At the rear of each track on a small rover, an idler wheel sets the track's tension. Design the fixed axle for it; 1,000 a year.

Zero is the outer face of the side plate, 2 mm aluminium, and distances run outward. The plate has a level slot, 3.4 mm wide, that gives an M3 screw 5.5 mm of travel. The axle must clamp anywhere along it and stay put. The wheel has two ball bearings with 6 mm bores; their outer faces lie at 24.9 and 45.1 mm, and the inner rings are 7.2 mm across. Allow 0.4 mm of end play.

When the rover drives hard, the track pulls the wheel forward with up to 36 N at 35 mm. Crews retighten the track with hand tools.

Holding on to a slotted plate is the hard part. The pull tips the axle with 36 x 35 = 1,260 N mm. I give it a 10 mm post, whose chamfered foot is 9.4 mm across. Where the slot runs on forward under it, the foot tips over the slot's two sides, 4.4 mm ahead of the screw, so the screw needs 1,260 / 4.4 = 286 N to keep it seated; a 7 mm post with the same chamfer would need about 465 N. The wide foot also bridges the slot.

The post is 10 mm thick for 23.9 mm, then 7 mm thick for the last millimetre, so the bearing rests on its inner ring alone. The journal beyond is 5.98 mm in diameter and 20.6 mm long, which leaves the end play.

Both ends are tapped M3, 8 mm deep: one for the screw through the slot, one for the screw and washer that hold the wheel. A 3 mm cross hole, 20.4 mm from the plate, takes a tommy bar, so the axle doesn't turn while either screw is tightened. I turn it from stainless 303 bar.

The model, in CadQuery:

```python
"""Idler axle."""

import cadquery as cq

SHEET = 2
LEAD_IN = 0.3
TRACK_Y = 115
WHEEL_SPACER_L = 15
WHEEL_BEARING = dict(bore=6, outer=10, width=3, flange=11.2, lip=0.6, land=0.6)  # MF106ZZ
PLATE_OUT = 80
AXLE_D = 7
JOURNAL_D = 5.98
END_PLAY = 0.4
AXLE_THREAD = 8
WHEEL_HALF = WHEEL_SPACER_L / 2 + SHEET + WHEEL_BEARING["lip"]  # over the bearings' flanges
JOURNAL_L = 2 * WHEEL_HALF + END_PLAY
AXLE_SHOULDER_Y = TRACK_Y - WHEEL_HALF
IDLER_POST_D, TOMMY_D, TOMMY_FROM_SHOULDER = 10, 3, 4.5


def turned(*points):
    """The half section through (r, z) points, to be revolved about Z."""
    return cq.Workplane("XZ").polyline(points).close()


def journal(post_l):
    """From the shoulder that the inner bearing stands against to the axle's end."""
    end = post_l + JOURNAL_L
    return (AXLE_D / 2, post_l), (JOURNAL_D / 2, post_l), (JOURNAL_D / 2, end - LEAD_IN), (JOURNAL_D / 2 - LEAD_IN, end)


IDLER_POST_L = AXLE_SHOULDER_Y - PLATE_OUT
IDLER_AXLE = ((IDLER_POST_D / 2 - LEAD_IN, 0), (IDLER_POST_D / 2, LEAD_IN), (IDLER_POST_D / 2, IDLER_POST_L - 1 - LEAD_IN), (IDLER_POST_D / 2 - LEAD_IN, IDLER_POST_L - 1),
              (AXLE_D / 2, IDLER_POST_L - 1), *journal(IDLER_POST_L))
TAP_DRILL_DEPTH = AXLE_THREAD + 2


def tommy_z(outside):
    return outside[-1][1] - JOURNAL_L - TOMMY_FROM_SHOULDER


outside = IDLER_AXLE

near, far = outside[0][1], outside[-1][1]
blind = ((1.5, 0), (1.5, AXLE_THREAD), (1.25, AXLE_THREAD), (1.25, TAP_DRILL_DEPTH), (0, TAP_DRILL_DEPTH + 0.75))
part = turned(*[(r, near + z) for r, z in blind[::-1]], *outside, *[(r, far - z) for r, z in blind]).revolve(360, (0, 0, 0), (0, 1, 0))
tommy = cq.Workplane("YZ", origin=(0, 0, tommy_z(outside))).circle(TOMMY_D / 2).extrude(IDLER_POST_D, both=True)

result = part.cut(tommy)
```
